This is the piston rod of the cylinder that closes one cutting jaw. Measure from the piston's rod-side face.

- **Piston:** 34 mm long, with an M24 × 3 thread in the 28 mm farthest from that face. At the face is a pocket, 28.3 mm wide at its mouth, for a 24 × 2 mm O-ring that seals on the rod.
- **Gland:** the rod slides through a 40.1 mm bore with a 40 mm polyurethane seal and a wiper. It is fitted from the piston end. Stroke is 148 mm.
- **Eye:** 200 mm from the datum the rod is welded to an eye whose end face is 46 × 25 mm.

It pushes with 88 kN and pulls with 63 kN. It works among chips, snow and bark. We need 300 a year.

Push and pull take different paths, so I check both. Pull goes through the thread: 63 kN on the 353 mm² of an M24 is 179 MPa. Push goes through the shoulder. Between its 38 mm rim and the piston's 28.3 mm mouth there is 505 mm², which gives 175 MPa. S355 carries both and welds to the eye without preheating.

The rod is turned. The 40 mm length is ground and hard chromed, because the seal and wiper run on it in dirt. A taper from 38 to 40 mm over the first 3 mm leads the seal on.

The threaded end is 33 mm long, so it stops 1 mm inside the piston. Its thread takes 28 mm and leaves 5 mm of smooth neck for the O-ring.

Over the last 12 mm the other end is coned down to 20 mm. That makes a deep groove for the weld to the eye.

The model, in CadQuery:

```python
"""Large rod."""

import cadquery as cq

ROD, SHUT, NECK, ROD_THREAD = 40, 334, 43, 24
EYE_T, CAP_T, CAP_SPIGOT = 25, 10, 4
PISTON_L = 34


def turned(*profile):
    """A piece of revolution from (diameter, z) corners."""
    return (
        cq.Workplane("XZ")
        .polyline([(d / 2, z) for d, z in profile])
        .close()
        .revolve(360, (0, 0, 0), (0, 1, 0))
    )


def rod_length():
    return SHUT - 2 * NECK - CAP_T - CAP_SPIGOT - PISTON_L


def ram_rod():
    """The piston's shoulder is z = 0; the far end is coned for the weld to its eye."""
    end, tip = rod_length(), 1 - PISTON_L
    return turned((0, tip), (ROD_THREAD - 3, tip), (ROD_THREAD, tip + 1.5), (ROD_THREAD, 0), (ROD - 2, 0), (ROD, 3),
                  (ROD, end - 12), (EYE_T - 5, end), (0, end))


result = ram_rod()
```
